Please design the fender over a robot vacuum's left drive wheel. It carries the wheel's swing arm. Datum: wheel centre with the arm up; x outward, y rearward, z up, in mm.

- Tyre: 70 across, 18 wide.
- Arm: turns on a 4 mm pin along x at y −70, z −9. Its hub fills x 9 to 27.5. It falls 22° and must be stopped both ways. Its plate (x 10 to 12) has a round edge of radius 27.5 about the wheel, and a lug of radius 4.5 that ends its fall at y −49.8, z 19.5.
- Motor: 24.4 across at y −52, z 0; passes inward with its leads.
- Spring: 8 across, along y at x 18, z 25. Hold its rear hook at y 19 against 12 N.
- Drop switch: seat at x 0, y −41.6, z 22.4; holes 6.5 apart in x.
- Chassis bosses: tops at z −13.5; (11, −81.5), (−16.2, 35), (9, 45.5); 2.9 screws.
- Cover ribs above: z 40.7.

Wet, gritty; 60,000 a year.

The housing holds a pivot, two stops, a spring and a switch in fixed relation, so I make it one moulding. The spring never lets go: 12 N acts 13 mm below the roof on a post 5.2 mm thick at its root, which is about 12 MPa for years. ABS would creep, so I choose PA6-GF30.

It is a 2 mm box, open below, with sloped ends. The pivot pin enters through a boss on the outer wall and also sits in a cheek that hangs inboard of the arm's hub, so it is held at both ends. Its 3.96 mm holes grip the pin.

Two blocks hang from the roof. One meets the arm's round edge at z 27.5, the other catches the lug at full drop. The switch gets a screw post and a peg post. A 9.5 mm slot in the roof lets the spring in from above after the arm is fitted. The inner wall is notched up to z 26 for the motor and its leads, and the notch's sides lean 3° so the mould steel can shut there. Three ears take the chassis screws.

The part in CadQuery (millimetres):

```python
"""Left wheel housing. The fender that carries the arm's pivot, its two stops, the spring's post and the lift switch.
The origin is on the floor at the robot's middle; the wheel's centre with the arm up is at (116, 8, 35)."""

import math
import cadquery as cq

WALL = 2.0
DRAFT = 0.6
PRESS = 0.04
LEAD = 0.3
BIG_CLEAR = 3.2
SMALL_PILOT = 1.7
SMALL_BOSS = 4.8
SHUT, COVE = 3, 1  # the lean of edges at which steel shuts on steel, and the radius of inside corners
WHEEL_SPRING = (0.8, 8)
SWITCH_HOLES = 6.5
SWITCH_HIGH = 5.8
SWITCH_NOSE = 9
SWITCH_PUSH = 2.8  # by a dropped wheel
TRACK = 232
AXLE_Y = 8
TYRE_R = 35
SHIELD_R = 27.5
PIVOT = (-70, -9)
PIVOT_D = 4
DROP = 22
PIVOT_BOSS = 2
LUG = (-62, 25)
LUG_R = 4.5
ANCHOR_U = 19
SPRING_W = 18
SPRING_D = WHEEL_SPRING[1]
WELL = (103.8, 146.2, -69.5, 49.5)  # the wheel housing's x and y
WELL_LOW, WELL_TOP, WELL_EAR = 21.5, 75, 25
WELL_NOTCH, WELL_NOTCH_TOP = (WELL[0] - 2, WELL[0] + 5, -59, -26.5), 61  # the way for the motor and the leads
WELL_SCREWS = [(127, -73.5), (99.8, 43), (125, 53.5)]


def polar(r, angle, centre=(0, 0)):
    return (centre[0] + r * math.cos(math.radians(angle)), centre[1] + r * math.sin(math.radians(angle)))


def swung(point, about, angle):
    dx, dy = point[0] - about[0], point[1] - about[1]
    return polar(math.hypot(dx, dy), math.degrees(math.atan2(dy, dx)) + angle, about)


def lean(height):
    return height * math.tan(math.radians(DRAFT))


def block(x0, x1, y0, y1, start, end, r=0, grow=0, draft=DRAFT):
    """A block from one level to another, narrowing by the draft."""
    sketch = cq.Sketch().rect(x1 - x0 + 2 * grow, y1 - y0 + 2 * grow)
    if r:
        sketch = sketch.vertices().fillet(r)
    plane = cq.Plane(((x0 + x1) / 2, (y0 + y1) / 2, start), (1, 0, 0), (0, 0, math.copysign(1, end - start)))
    return cq.Workplane(plane).placeSketch(sketch).extrude(abs(end - start), taper=draft)


def ear(x, y, r=3.6, root_r=6.2):
    """The band round a screw's circle and a larger one inside the housing."""
    dx = min(max(x, WELL[0] + 8), WELL[1]) - x
    dy = min(max(y, WELL[2] + 6), WELL[3] - 6) - y
    length = math.hypot(dx, dy)
    angle = math.degrees(math.acos((r - root_r) / length))
    return (
        cq.Workplane(cq.Plane((x, y, WELL_LOW), (dx, dy, 0), (0, 0, 1)))
        .moveTo(*polar(r, angle))
        .threePointArc((-r, 0), polar(r, -angle))
        .lineTo(*polar(root_r, -angle, (length, 0)))
        .threePointArc((length + root_r, 0), polar(root_r, angle, (length, 0)))
        .close()
        .extrude(WELL_EAR - WELL_LOW, taper=DRAFT)
    )


def post(d, centre, foot, tip):
    """A round boss that hangs from the roof, d across at the tip."""
    height = foot - tip
    return cq.Solid.makeCone(d / 2 + lean(height), d / 2, height, cq.Vector(*centre, foot), cq.Vector(0, 0, -1))


def pilot(d, centre, mouth, end):
    """A drafted hole with a lead-in for a tapping screw, d across in the middle of the grip."""
    r = d / 2 + 0.03
    return (
        cq.Workplane("XZ", origin=(*centre, 0))
        .polyline([(0, mouth), (r + LEAD, mouth), (r, mouth + LEAD), (r - lean(end - mouth - LEAD), end), (0, end)])
        .close()
        .revolve(360, (0, 0), (0, 1))
    )


LUG_DOWN = swung(LUG, PIVOT, -DROP)
LIFT_SWITCH = (TRACK / 2, AXLE_Y + LUG_DOWN[0] + 2 + SWITCH_NOSE - SWITCH_PUSH, TYRE_R + LUG_DOWN[1] + SWITCH_HIGH / 2)


def well_section(inset):
    y0, y1, top = WELL[2] - 1, WELL[3] + 1, WELL_TOP - inset
    slope = inset * math.sqrt(2)
    return (
        cq.Workplane("YZ", origin=(WELL[0], 0, 0))
        .polyline([(y0, WELL_LOW), (y1, WELL_LOW), (y1, 52.5 - slope), (28 - slope + inset, top), (-58 + slope - inset, top), (y0, 62.5 - slope)])
        .close()
        .extrude(WELL[1] - WELL[0])
    )


x0, roof = TRACK / 2, WELL_TOP - WALL
pivot, anchor = (AXLE_Y + PIVOT[0], TYRE_R + PIVOT[1]), (x0 + SPRING_W, AXLE_Y + ANCHOR_U)
stop, anchor_tip = AXLE_Y + LUG_DOWN[0] + LUG_R + 0.05, TYRE_R + LUG[1] - SPRING_D / 2 - 0.3
screw, peg = ((LIFT_SWITCH[0] + s * SWITCH_HOLES / 2, LIFT_SWITCH[1]) for s in (-1, 1))

housing = block(*WELL, WELL_LOW, WELL_TOP, r=5).intersect(well_section(0))
for x, y in WELL_SCREWS:
    housing = housing.union(ear(x, y))

room = block(*WELL, WELL_LOW, WELL_TOP, r=3, grow=-WALL).intersect(well_section(WALL))
room = room.edges().filter(lambda e: e.Center().z > WELL_TOP - 30).fillet(COVE)
housing = housing.cut(room)

# the inner cheek of the pivot
cheek = block(x0 + 5.9, x0 + 9.2, WELL[2] + 1, pivot[0] + 5.3, WELL_TOP, WELL_LOW).intersect(well_section(1))
housing = housing.union(cheek).cut(block(*WELL_NOTCH, WELL_LOW, WELL_NOTCH_TOP, draft=SHUT))

housing = (
    housing
    .union(block(x0 + 9.6, x0 + 13, AXLE_Y - 5, AXLE_Y + 5, roof, TYRE_R + SHIELD_R))
    .union(block(x0 + 9.5, x0 + 13, stop - lean(roof - TYRE_R - LUG_DOWN[1]), stop + 5, roof, TYRE_R + 17))
    .union(post(SMALL_BOSS, anchor, roof, anchor_tip))
    .union(post(SMALL_BOSS, screw, roof, LIFT_SWITCH[2]))
    .union(post(3.6, peg, roof, LIFT_SWITCH[2]))
    .union(cq.Workplane("XY", origin=(*peg, LIFT_SWITCH[2] - 3)).circle(1.1).extrude(3))
)

# way in for the spring
housing = housing.cut(block(x0 + SPRING_W - 4.5, x0 + SPRING_W + 5, -54, AXLE_Y + ANCHOR_U - 4, WELL_TOP, roof, r=2, draft=0))

housing = (
    housing
    .cut(cq.Workplane("XY", origin=(0, 0, WELL_LOW)).pushPoints(WELL_SCREWS).circle(BIG_CLEAR / 2).extrude(WELL_EAR - WELL_LOW))
    .cut(pilot(SMALL_PILOT, anchor, anchor_tip, roof))
    .cut(pilot(SMALL_PILOT, screw, LIFT_SWITCH[2], roof))
)

# the pivot's boss and its hole
boss_high, mouth, pin_r = PIVOT_BOSS + 1, WELL[1] + PIVOT_BOSS, (PIVOT_D - PRESS) / 2
boss = cq.Solid.makeCone(3.7 + lean(boss_high), 3.7, boss_high, cq.Vector(WELL[1] - 1, *pivot), cq.Vector(1, 0, 0))
pin = (
    cq.Workplane("XY", origin=(0, *pivot))
    .polyline([(mouth, 0), (mouth, pin_r + LEAD), (mouth - LEAD, pin_r), (x0 + 5, pin_r), (x0 + 5, 0)])
    .close()
    .revolve(360, (0, 0), (1, 0))
)
housing = housing.union(boss).cut(pin)

result = housing
```
